Design the top cover of a patient lift's control head. From the tilt axis (x toward the user, z up), it closes a 2.5 mm plastic shell whose rim is at z 91 over the axis and falls 0.7° toward the front, with a half-width of 67 mm at x −129, 82 at x −20 and about 84 at the back plate. At the rear it meets a back plate curved to 314 mm radius about x 410. It carries a 74 × 62 control plate centred at x −85, y 24, and a stop button at x −8 (16 mm hole, 30 mm mushroom, 27 high). An 18 mm latch guide leans 27° rearward from the axis and ends 98 mm along; its 20 mm knob is lifted 11 mm by hand. M4 threads wait at x 76, y ±29, z 64, and 3.5 mm tapping screws come from below at x 9, y ±73, z 45, leaning 9.6° rearward as they rise. Hands press on it; it is wiped daily. 100 a year.

Deep wells, a sloping desk and long screw legs in one thin shell would need a costly mould for 100 lids a year. Sintered PA12 needs none; it is filled and painted to give a surface that wipes clean.

The shell is 2.5 mm thick with its top at z 100. The desk for the control plate tips 12° toward the user, and a 7 mm ledge round its opening takes the glue.

The stop button sits in a 46 mm well with its floor at z 89. The mushroom still stands 16 mm above the lid, so a palm finds it, but the well guards its neck. A second 46 mm well gives fingers room round the latch knob, and its 34 mm hole clears the leaning guide by 2.4 mm at the front. A 30 mm hole would leave only 0.4 mm, less than the two parts may stray.

Two narrow wells reach down to the M4 threads at the rear. At 9.6 mm wide and 33.5 mm deep they can't be wiped out, so a soft silicone plug, 10 mm across and 10 mm long, is pushed into each, flush with the top. The well narrows from 9.6 to 9.2 mm along the plug and so grips it; a hook pulls it out when the screw must be reached. In front, two 8 mm legs go down to the tapping screws, so no screw shows on top there. The rear edge follows the back plate with a gap of 0.8 to 0.9 mm.

CAD program (CadQuery, mm):

```python
"""Head lid."""

import math
import cadquery as cq

CLEAR = {3: 3.4, 4: 4.5, 5: 5.5, 6: 6.6, 8: 9}
TAPPER = (3.5, 2.8, 6.6)
KNOB_HOLE = 34  # clears the leaning latch guide by 2.4 in front
WING_R = 314
WING_CX = 410
BRIDGE_Z = 60
BRIDGE_T = 4
BRIDGE_SCREWS = [(76, -29), (76, 29)]  # a silicone plug, 10 x 10, closes the well over each
HEAD_NOSE = -129
HEAD_Y = 84
HEAD_SEAM = 91
HEAD_TOP = 100
HEAD_STEP = 31
COVER_T = 2.5
UNDERSIDE = (69, 41)
SLAB_SCREWS = [(9, -73), (9, 73)]  # tapping screws, from below into the lid's legs
CONSOLE_X = -85
CONSOLE_Y = 24
CONSOLE_Z = 108
CONSOLE = (74, 62)
CONSOLE_SLOPE = 12
ESTOP_X, ESTOP_Z, KNOB_X, KNOB_Z, WELL_D = -8, 89, 46, 84, 46  # stop button and latch knob, each in a well of the lid
TAPER = 0.7


def tan(a):
    return math.tan(math.radians(a))


SEAM = cq.Plane((0, 0, HEAD_SEAM), (1, 0, tan(TAPER)), (-tan(TAPER), 0, 1))
DESK = cq.Plane((CONSOLE_X, CONSOLE_Y, CONSOLE_Z), (1, 0, -tan(CONSOLE_SLOPE)), (tan(CONSOLE_SLOPE), 0, 1))
UNDER_SLOPE = (UNDERSIDE[0] - UNDERSIDE[1]) / (HEAD_STEP - HEAD_NOSE + 5)


def cone(x, y, z, r, length, up=1):
    """Radius r at z, and narrower by 1 degree along its length, up or down."""
    return cq.Solid.makeCone(r, r - length * tan(1), length, cq.Vector(x, y, z), cq.Vector(0, 0, up))


def head_plan(inset):
    half = [(HEAD_NOSE + inset, inset - 67), (-20, inset - HEAD_Y + 1.3), (130, inset - HEAD_Y - 0.5)]
    corners = half + [(x, -y) for x, y in half[::-1]]
    return (
        cq.Sketch()
        .polygon(corners + corners[:1])
        .vertices(">>X[1]")
        .fillet(300)
        .reset()
        .vertices("<X")
        .fillet(12 - inset)
    )


def desk_plan(inset):
    return cq.Sketch().rect(CONSOLE[0] - 2 * inset, CONSOLE[1] - 2 * inset).vertices().fillet(8 - inset)


def lid_body(inset):
    body = (
        cq.Workplane("XY")
        .placeSketch(
            head_plan(inset - 0.1).moved(cq.Location(cq.Vector(0, 0, HEAD_SEAM - 4 - inset))),
            head_plan(inset + 0.25).moved(cq.Location(cq.Vector(0, 0, HEAD_TOP - inset))),
        )
        .loft()
    )
    if inset < 1:
        body = body.faces(">Z").edges("not >X").fillet(3)
    desk = (
        cq.Workplane("XY")
        .placeSketch(
            desk_plan(inset - 0.5).moved(cq.Location(cq.Vector(CONSOLE_X, CONSOLE_Y, HEAD_TOP - 4))),
            desk_plan(inset + 0.5).moved(cq.Location(cq.Vector(CONSOLE_X, CONSOLE_Y, HEAD_TOP + 26))),
        )
        .loft()
        .cut(cq.Workplane(DESK).workplane(offset=-inset).rect(200, 200).extrude(60))
    )
    return body.union(desk)


def lid_wells(grow, top):
    """For the stop button, the latch's knob, and the two M4 screws at the rear."""
    wells = [
        (ESTOP_X, 0, WELL_D, ESTOP_Z),
        (KNOB_X, 0, WELL_D, KNOB_Z),
        *((x, y, 9.6, BRIDGE_Z + BRIDGE_T + COVER_T) for x, y in BRIDGE_SCREWS),
    ]
    return [
        cone(x, y, top, d / 2 + grow - (HEAD_TOP + 1 - top) * tan(1), top - floor + grow, up=-1)
        for x, y, d, floor in wells
    ]


# shell, open below the seam
lid = lid_body(0).cut(lid_body(COVER_T))
lid = lid.cut(cq.Workplane(SEAM).rect(600, 400).extrude(-40))

# wells
for boss in lid_wells(COVER_T, HEAD_TOP - 1):
    lid = lid.union(boss)
for well in lid_wells(0, HEAD_TOP + 1):
    lid = lid.cut(well)

# legs for the slab's screws
above = cq.Workplane("XY", origin=(0, 0, HEAD_TOP - 1)).rect(400, 400).extrude(40)
for x, y in SLAB_SCREWS:
    seat = cq.Plane((x, y, UNDERSIDE[1] - (x - HEAD_STEP) * UNDER_SLOPE), (0, 1, 0), (UNDER_SLOPE, 0, 1))
    leg = cq.Workplane(seat).workplane(offset=COVER_T).circle(4).extrude(60).cut(above)
    lid = lid.union(leg).cut(cq.Workplane(seat).circle(TAPPER[1] / 2).extrude(12))

# holes in the floors of the wells
lid = lid.cut(cq.Workplane("XY", origin=(ESTOP_X, 0, ESTOP_Z - 5)).circle(16.2 / 2).extrude(10))
lid = lid.cut(cq.Workplane("XY", origin=(KNOB_X, 0, KNOB_Z - 5)).circle(KNOB_HOLE / 2).extrude(10))
lid = lid.cut(
    cq.Workplane("XY", origin=(0, 0, BRIDGE_Z)).pushPoints(BRIDGE_SCREWS).circle(CLEAR[4] / 2).extrude(10)
)

# console window, with upright sides
window = cq.Workplane(DESK).workplane(offset=0.5).rect(CONSOLE[0] - 22, CONSOLE[1] - 22).offset2D(4).val()
lid = lid.cut(cq.Solid.extrudeLinear(window, [], cq.Vector(0, 0, -COVER_T - 0.7)))

# round the wing
lid = lid.cut(cone(WING_CX, 0, HEAD_SEAM - 4, WING_R + 1, 20))

result = lid
```
